We need a wrap for each plate stack in a sealed lead-acid battery, six a battery, 1.2 million a year. It stores acid, covers the outermost plates and works as a spring between stack and cell walls.

Heights are from the cell floor. The outermost plates' outer faces are 22.1 mm apart at 3.8 mm and 23.9 mm apart at 105.8 mm, where the plates end. The cell leaves 1.05 mm on each side all the way up. The plates are 74 mm wide; the cell is 77.7 mm wide at the floor and about 79.7 mm at 115 mm. Folded separators hang 2.35 mm below the plates' feet. Lead straps cross over the stack at 116 mm.

In place, the wrap should be squeezed by 20 to 30%. It lives in sulfuric acid and must let oxygen through.

A springy, porous sheet that acid does not attack points to glass-fibre felt, cut from the roll as a plain rectangle and folded twice into a U. One piece then covers both faces and the underside.

At 1.45 mm free it is squeezed to 1.05 mm, or 28%. The same 1.45 mm just fills the space under the separators' folds, so the stack stands on it. The legs lean out by half a degree a side with the stack, which keeps that squeeze from foot to top.

The width is 79 mm, 2.5 mm past the plates on each side. That is more than the cell has near the floor, so the edges turn against the long walls there. The legs end about 1 mm under the straps and 9 mm above the plates.

The part in build123d (millimetres):

```python
"""Outer mat, drawn unsqueezed. Z = 0 is the centre of its folds, 2.9 mm above the cell floor."""

from math import radians, tan
from build123d import *

DRAFT = 0.5
SLOPE = tan(radians(DRAFT))
POSITIVE_T = 1.8
NEGATIVE_T = 1.3
POSITIVES = 4
MAT_T, MAT_W, MAT_H = 1.45, 79, 112  # the edges turn against the case's long walls
MAT_SQUEEZED = 1.05  # by 28%, over the whole height of the plates
PLATE_PITCH = POSITIVE_T + NEGATIVE_T + 2 * MAT_SQUEEZED
FOLD_X = (POSITIVES * PLATE_PITCH + NEGATIVE_T + MAT_SQUEEZED - 3 * MAT_T) / 2  # centre of the outer mat's folds

with BuildPart() as mat:
    with BuildSketch(Plane.XZ):
        for r, mode in (2 * MAT_T, Mode.ADD), (MAT_T, Mode.SUBTRACT):
            with BuildSketch(mode=mode) as fold:
                foot = FOLD_X + r
                top = foot + (MAT_H + r) * SLOPE
                Polygon((-foot, -r), (foot, -r), (top, MAT_H), (-top, MAT_H), align=None)
                fillet(fold.vertices().group_by(Axis.Y)[0], r)
    extrude(amount=MAT_W / 2, both=True)

result = mat.part
```
